- Glossy orange front of a white toy robot's torso; it also carries the chest light.
- Datum: torso axis at floor level. The skin is a cylinder of 97 mm radius up to 186 high, then a sphere of 97.
- It lies in a recess 2.2 deep. The recess's sides lie 42.12 degrees from the front at the foot, 54.12 at 177 high and 78.12 at 214; above that it runs on over the shoulders to the parting with the rear shell, 90 degrees from the front. The foot is at 48, on the chassis's rim, which rises inward at 20 degrees but for a flat notch 11 wide in the middle; the upper edge is at 236.2. Behind, an 80 x 115 window is open.
- Cups in the recess, 4.7 bore with 2.5 holes: 28 mm each side at 72 high, floor 84 ahead; 52 each side at 205 high, floor 70 ahead.
- Chest light at 182 high: bezel 48.4 diameter; its 52 mm flange has its front at 82 ahead. Its board has 2.5 holes 31 each side, front face at 80.
- Keep clear of wheels (radius 47.2 about 75 across, 45 high, 44 ahead) and shoulders (36.5 about 115 across, 207 high).
- No visible fixings or paint.
- 20,000 a year.

Colour and gloss decide this part. Orange ABS moulded against a polished face needs no paint, and a separate panel keeps the edge to the white shell sharp. The wall is 2.2 mm, which fills the recess flush. The sides stand 0.12 degrees inside the recess, about 0.2 mm at the skin.

All fixing comes from behind. Four bosses reach into the cups and two more take the chest light's board. A thick boss would show as a sink mark in the gloss, so each is only 4.4 mm across at its end, and its 1.8 mm pilot is cored 0.5 mm into the wall, leaving 1.7 mm there.

Round the chest opening a collar, 1.5 mm thick at its end, runs back to 82 mm ahead of the axis. The bezel's flange is clamped between its end and the board, so the light needs no other frame. The collar also stiffens the panel where the shell behind it is open. The lower corners and sides are cut to the wheels' and shoulders' clearances.

The part in build123d (millimetres):

```python
"""Belly panel. X across, Y up from the floor, Z ahead from the torso's axis."""

import math
from functools import cache
from build123d import *

WALL = 2.2
RIB_DRAFT = 0.6  # degrees, on ribs, bosses and bores
PLAY = 0.15
FAR, BOSS_REACH = 150, 40  # beyond any wall
PILOT = 2.4
BOSS = 6.2
SMALL_PILOT = 1.8
TORSO_R = 97
DOME_CENTRE = 186
DOME_SEAM = 236
BELLY_SEAM = 48
RIM_SLOPE = 20  # degrees, the conical seat between torso and chassis
PANEL_EDGE = [(40, 42), (62, 42), (85, 42.2), (103, 42.9), (122, 44.4), (140, 46.8), (158, 49.8), (177, 54), (195, 61), (205, 68), (214, 78)]  # height, degrees from the front
GATE_PAD = 10  # a flat on the panel's lower edge
PANEL_SCREWS = [(28, 72, 84), (52, 205, 70)]  # across, height, depth of the boss's end
PANEL_BOSS, PANEL_CORING = 4.4, 0.5  # slim, and cored so far into the wall, so that the gloss doesn't sink
CHEST_HEIGHT = 182
BEZEL_D = 48
CHEST_SEAT, CHEST_PITCH, CHEST_FLANGE = 80, 62, 2  # the board's face, its screws, the flanges' width and thickness
SHOULDER_X, SHOULDER_HEIGHT = 115, 207
SHOULDER_R, SHOULDER_GAP = 35.5, 1.0
SHOULDER_FLAT = 30  # the ball's hidden side
WHEEL_R, WHEEL_X, WHEEL_Y, WHEEL_GAP = 45, 75, -44, 2.2
TAIL_Y = 125


def slope(degrees):
    return math.tan(math.radians(degrees))


def both(places):
    """Each place and its mirror image across X."""
    return [(side * x, *rest) for x, *rest in places for side in (1, -1)]


class Post(BasePartObject):
    """A boss, pin or hole along Z: d across at z0, and wider by the draft toward z1."""

    def __init__(self, d, z0, z1, draft=RIB_DRAFT, mode=Mode.ADD):
        high, plane = abs(z1 - z0), Plane((0, 0, z0), x_dir=(1, 0, 0), z_dir=(0, 0, z1 - z0))
        super().__init__(Solid.make_cone(d / 2, d / 2 + high * slope(draft), high, plane) if draft else Solid.make_cylinder(d / 2, high, plane), mode=mode)


class Slab(BasePartObject):
    """A rib, pad or pocket along Z: w x h with round corners at z0, and larger by the draft toward z1."""

    def __init__(self, w, h, z0, z1, corner=0, draft=RIB_DRAFT, mode=Mode.ADD):
        ends = []
        for z, more in ((z0, 0), (z1, abs(z1 - z0) * slope(draft))):
            face = Face.make_rect(w + 2 * more, h + 2 * more, Plane.XY.offset(z))
            ends.append((face.fillet_2d(corner + more, face.vertices()) if corner else face).outer_wire())
        super().__init__(Solid.make_loft(ends, ruled=True), mode=mode)


class Turned(BasePartObject):
    """A closed outline of (radius, z) turned about Z."""

    def __init__(self, *outline, mode=Mode.ADD):
        super().__init__(Solid.revolve(Face(Wire.make_polygon([(r, 0, z) for r, z in outline])), 360, Axis.Z), mode=mode)


def screw_bosses(places, end, inside, boss=BOSS, pilot=PILOT, root=None):
    """Bosses that stand from a shell's wall down to z = end, their pilots cored to the wall."""
    root = end + BOSS_REACH if root is None else root
    with BuildPart() as bosses:
        with Locations(*places):
            Post(boss, end, root)
            Post(pilot, end, root, -RIB_DRAFT, mode=Mode.SUBTRACT)
        if inside:
            add(inside, mode=Mode.INTERSECT)
    return bosses.part


@cache
def barrel(inset):
    r, foot = TORSO_R - inset, BELLY_SEAM - 5
    with BuildPart() as body:
        with BuildSketch(Plane((0, 0, 0), x_dir=(0, 0, -1), z_dir=(1, 0, 0))):
            with BuildLine():
                Polyline((0, DOME_CENTRE + r), (0, foot), (r, foot), (r, DOME_CENTRE))
                RadiusArc((r, DOME_CENTRE), (0, DOME_CENTRE + r), -r)
            make_face()
        revolve(axis=Axis.Y)
    return body.part


@cache
def rim_seat():
    """All that lies under the torso's lower rim, about Z."""
    rise = 5 * slope(RIM_SLOPE)
    with BuildPart() as seat:
        Turned((0, 0), (TORSO_R + 5, 0), (TORSO_R + 5, BELLY_SEAM - rise), (TORSO_R - 5, BELLY_SEAM + rise), (0, BELLY_SEAM + rise))
    return seat.part


@cache
def panel_zone(more):
    """The wedge of space that holds the belly panel, wider by so many degrees; its edges are square to the skin."""
    sections = []
    for height, angle in PANEL_EDGE:
        s, c = math.sin(math.radians(angle + more)), math.cos(math.radians(angle + more))
        side = [(70 * s, 70 * c), (120 * s, 120 * c), (120 * s, 125)]
        sections.append(Wire.make_polygon([(x, height, z) for x, z in side + [(-x, z) for x, z in side[::-1]]]))
    seam = math.degrees(math.asin((DOME_SEAM - DOME_CENTRE) / TORSO_R)) + more
    with BuildPart() as zone:
        add(Solid.make_loft(sections))
        with Locations((0, PANEL_EDGE[-1][0] - 2, -5)):
            Box(2 * FAR, 40, FAR, align=(Align.CENTER, Align.MIN, Align.MIN))
        with Locations(Rot(-90, 0, 0) * Rot(0, 0, 90)):
            Turned((0, DOME_CENTRE), (300, DOME_CENTRE + 300 * slope(seam)), (0, DOME_CENTRE + 300 * slope(seam)), mode=Mode.SUBTRACT)
    return zone.part


@cache
def sockets_and_arches(front=True):
    """Room for the shoulder balls, and for the wheels or the tail."""
    with BuildPart() as room:
        with Locations(*[Location((x, SHOULDER_HEIGHT, 0), (0, math.copysign(90, x), 0)) for x in (SHOULDER_X, -SHOULDER_X)]):
            r = SHOULDER_R + SHOULDER_GAP
            add(Solid.make_sphere(r, angle1=-math.degrees(math.asin((SHOULDER_FLAT + SHOULDER_GAP) / r))))
        with Locations(*[Location(at, (90, 0, -90)) for at in (both([(WHEEL_X, WHEEL_R, -WHEEL_Y)]) if front else [(0, WHEEL_R, TAIL_Y)])]):
            Sphere(WHEEL_R + (WHEEL_GAP if front else 2 * PLAY))
    return room.part


def torso_half(room):
    with BuildPart() as half:
        add(barrel(0))
        add(room, mode=Mode.SUBTRACT)
        split(bisect_by=Plane.XY)
        with Locations(Rot(-90, 0, 0) * Rot(0, 0, 90)):
            add(rim_seat(), mode=Mode.SUBTRACT)
    return half.part


with BuildPart() as panel:
    add(torso_half(barrel(WALL)))
    add(panel_zone(0), mode=Mode.INTERSECT)
    with BuildPart():
        with Locations((0, BELLY_SEAM + 1)):
            Slab(GATE_PAD, 2, TORSO_R - 2 * WALL, TORSO_R, draft=0)
        add(barrel(0) - barrel(WALL), mode=Mode.INTERSECT)
    add(sockets_and_arches(), mode=Mode.SUBTRACT)
    for x, y, end in [*PANEL_SCREWS, (CHEST_PITCH / 2, CHEST_HEIGHT, CHEST_SEAT)]:
        add(screw_bosses(both([(x, y)]), end, barrel(WALL / 2), PANEL_BOSS, SMALL_PILOT))
        with BuildPart(mode=Mode.SUBTRACT):
            with Locations(*both([(x, y)])):
                Post(SMALL_PILOT, end, end + BOSS_REACH, -RIB_DRAFT)
            add(barrel(WALL - PANEL_CORING), mode=Mode.INTERSECT)
    with BuildPart():  # collar round the chest light
        with Locations((0, CHEST_HEIGHT)):
            Post(BEZEL_D + 3.6, CHEST_SEAT + CHEST_FLANGE, FAR)
        add(barrel(WALL / 2), mode=Mode.INTERSECT)
    with Locations((0, CHEST_HEIGHT)):
        Post(BEZEL_D + 0.6, CHEST_SEAT + CHEST_FLANGE, FAR, -RIB_DRAFT, mode=Mode.SUBTRACT)

result = panel.part
```
